Needed: the front end wall of a low vehicle's welded frame, 300 a year. Lengths run forward from the wheel axis, widths from the centre line, heights from the floor.

- It continues two side walls, 5 mm thick, outer faces at ±364, which end at 321.5.
- Floor plate inside, 25 to 33 high.
- Two upright webs, 120 to 128 each side, end square at 459 and are welded to it.
- Castor housings inside: 190 mm diameter about (±250, 340).
- A moving cover passes outside. Its inner face is at 476 in the middle and ±367 at the sides, with corners of 142 mm radius about (±225, 320).
- The cover's lower edge rises to 272; no gap may open there.
- An aerial shelf, 5 mm thick with its top at 284, has a tab 30 mm wide on the centre line.

The corners are caught between the castor housings and the cover. An outer radius of 135 mm about (±229, 321.5) leaves 7 mm to the housing inside and about 2.5 mm to the cover outside.

I cut the shell from 5 mm S235 to match the side walls and roll it. The middle 310 mm stays flat at 464, so both webs and the aerial shelf meet a plain face. From there a bow of 500 mm radius leads to each corner. A straight land of 6 mm separates the two rolled radii.

The wall stands from 25 to 284 and laps the raised cover's edge by 12 mm. A notch in the top edge, 30.4 mm wide and 5 mm deep, takes the aerial shelf's tab. The rims are chamfered by 0.3 mm.

CAD program (CadQuery, mm):

```python
"""Nose shell. Drawn at the tail's end, and turned round for the nose."""

import math
import cadquery as cq

EDGE_BREAK = 0.3  # the chamfer on cut edges that a hand meets
BODY_HALF_W, BODY_END, BODY_FLAT = 364, (464, 500, 135), 155
BODY_LAND = 6  # straight between the two rolled radii
CLEARANCE = 25
BODY_TOP = 284
WALL = 5
TAB_PLAY = 0.2
AERIAL_TAB = 30


def polar(r, degrees):
    return r * math.cos(math.radians(degrees)), r * math.sin(math.radians(degrees))


def end_turn(half_w, end, flat=0, land=0):
    """For a bowed end: the y at which the side ends, and the angle through which the bow turns."""
    half_l, bow, corner = end
    turn = math.asin((half_w - corner - flat) / math.hypot(bow - corner, land)) - math.atan2(land, bow - corner)
    return half_l - bow + (bow - corner) * math.cos(turn) - land * math.sin(turn), math.degrees(turn)


SEAM_Y, BOW_TURN = end_turn(BODY_HALF_W, BODY_END, BODY_FLAT, BODY_LAND)
HALF_L, BOW, CORNER = BODY_END


def on_corner(a, inset=0):
    x, y = polar(CORNER - inset, a)
    return BODY_HALF_W - CORNER + x, SEAM_Y + y


def on_bow(a, inset=0):
    x, y = polar(BOW - inset, a)
    return BODY_FLAT + x, HALF_L - BOW + y


# one half of the wall, from the seam to the middle and back
half = (
    cq.Workplane("XY", origin=(0, 0, CLEARANCE))
    .moveTo(*on_corner(0))
    .threePointArc(on_corner(40), on_corner(90 - BOW_TURN))
    .lineTo(*on_bow(90 - BOW_TURN))
    .threePointArc(on_bow(90 - BOW_TURN / 2), on_bow(90))
    .lineTo(0, HALF_L)
    .lineTo(0, HALF_L - WALL)
    .lineTo(*on_bow(90, WALL))
    .threePointArc(on_bow(90 - BOW_TURN / 2, WALL), on_bow(90 - BOW_TURN, WALL))
    .lineTo(*on_corner(90 - BOW_TURN, WALL))
    .threePointArc(on_corner(40, WALL), on_corner(0, WALL))
    .close()
    .extrude(BODY_TOP - CLEARANCE)
)

shell = half.mirror("YZ", union=True).faces("<Z or >Z").edges().chamfer(EDGE_BREAK)

# for the aerial shelf's tab
notch = (
    cq.Workplane("XY")
    .box(AERIAL_TAB + 2 * TAB_PLAY, 4 * WALL, WALL, centered=(True, True, False))
    .translate((0, HALF_L, BODY_TOP - WALL))
)

result = shell.cut(notch)
```
